We drive the nut of a 20 mm lead ball screw by toothed belt, and I need the pulley on the nut. The screw, 20 mm in diameter, passes right through it and lifts a 2 kg load with sharp starts.

Measure from the nut's end face. The nut is 40 mm in diameter there, with four M4 threads on a 31 mm circle, 11 mm deep. Its fixed housing, 56 mm across, ends 3.5 mm behind that face. The belt's middle runs 4.5 mm in front of it, and 30 mm in front is free.

The belt is HTD 5M, 9 mm wide and 340 mm long. The motor's pulley has 32 teeth and flanges, and its shaft is 90 mm away. The nut reaches 3,000 rpm, and the belt pulls with about 70 N at most. Make 60 a year.

Belt length and shaft distance fix the teeth: (340 − 2 x 90) / 5 = 32, which is 1:1.

Inertia picks the material. On a 20 mm lead, the nut's inertia counts (2π / 0.02)² times as mass on the screw. An aluminium pulley feels like about 1.4 kg, and a steel one like 4 kg, more than the load itself. So it is turned from 6061, its grooves are milled, and it is anodised.

It is 12 mm wide for the 9 mm belt and has no flanges, since the motor's pulley guides the belt. A recess, 40 mm wide and 1.5 mm deep, centres it on the nut and leaves 2 mm to the fixed housing. Under the grooves 2.8 mm of metal remains.

The bore is 22 mm, 1 mm clear of the screw all round. Four 4.5 mm holes take the M4 screws.

The part in build123d (millimetres):

```python
"""Nut pulley. z = 0 is its rear face; the nut's end face lies at z = 1.5, and +z runs to the front."""

from math import cos, radians, sin
from build123d import *

PULLEY_WIDE = 12
TEETH = dict(lift=32, motor=16, wheel=52, pinion=16, spline=60)
QUILL_D = 20
NUT_CORE = 40
NUT_CORE_PCD = 31
NUT_PILOT = 1.5
CLEAR = {3: 3.4, 4: 4.5, 5: 5.5, 6: 6.6, 8: 9, 10: 11}
FALLING = (Align.CENTER, Align.CENTER, Align.MAX)


def level(z):
    """The plane of a face that looks up."""
    return Plane.XY.offset(z)


def ring(pcd, count, start=0):
    """Points on a bolt circle."""
    return [(pcd / 2 * cos(a), pcd / 2 * sin(a)) for a in (radians(start + 360 * k / count) for k in range(count))]


def drill(plane, points, d, depth):
    """Holes into the face that lies in plane."""
    with Locations(*(plane.location * Pos(*p) for p in points)):
        Cylinder(d / 2, depth, align=FALLING, mode=Mode.SUBTRACT)


def turned(*steps, edge=0.5):
    """Revolves an outline of (diameter, z) corners about z; corners marked (diameter, z, True) get a lead-in chamfer."""
    with BuildSketch(Plane.XZ) as half:
        Polygon(*[(s[0] / 2, s[1]) for s in steps], align=None)
        marked = [Vector(s[0] / 2, s[1]) for s in steps if len(s) > 2]
        if marked:
            chamfer([v for v in half.vertices() if any((Vector(v) - m).length < 1e-6 for m in marked)], edge)
    revolve(half.sketch, Axis.Z)


GROOVE = (3.2, 2.1)  # of an HTD 5M pulley: wide, deep


def tip_r(teeth):
    """An HTD 5M pulley's outside radius."""
    return round(teeth * 5 / radians(360) - 0.57, 2)


def grooves(teeth, z0, z1):
    wide, deep = GROOVE
    with BuildSketch(level(z0)) as cut:
        with PolarLocations(tip_r(teeth) - deep + wide, teeth):
            SlotOverall(2 * wide, wide)
    extrude(cut.sketch, z1 - z0, mode=Mode.SUBTRACT)


teeth = TEETH["lift"]
rim = None

d = 2 * tip_r(teeth)
foot = [(rim[0], 0), rim, (d, rim[1])] if rim else [(d, 0)]
with BuildPart() as pulley:
    turned((QUILL_D + 2, NUT_PILOT), (NUT_CORE, NUT_PILOT), (NUT_CORE, 0, True), *foot, (d, PULLEY_WIDE), (QUILL_D + 2, PULLEY_WIDE, True), edge=0.3)
    grooves(teeth, foot[-1][1], PULLEY_WIDE)
    drill(level(PULLEY_WIDE), ring(NUT_CORE_PCD, 4), CLEAR[4], PULLEY_WIDE)

result = pulley.part
```
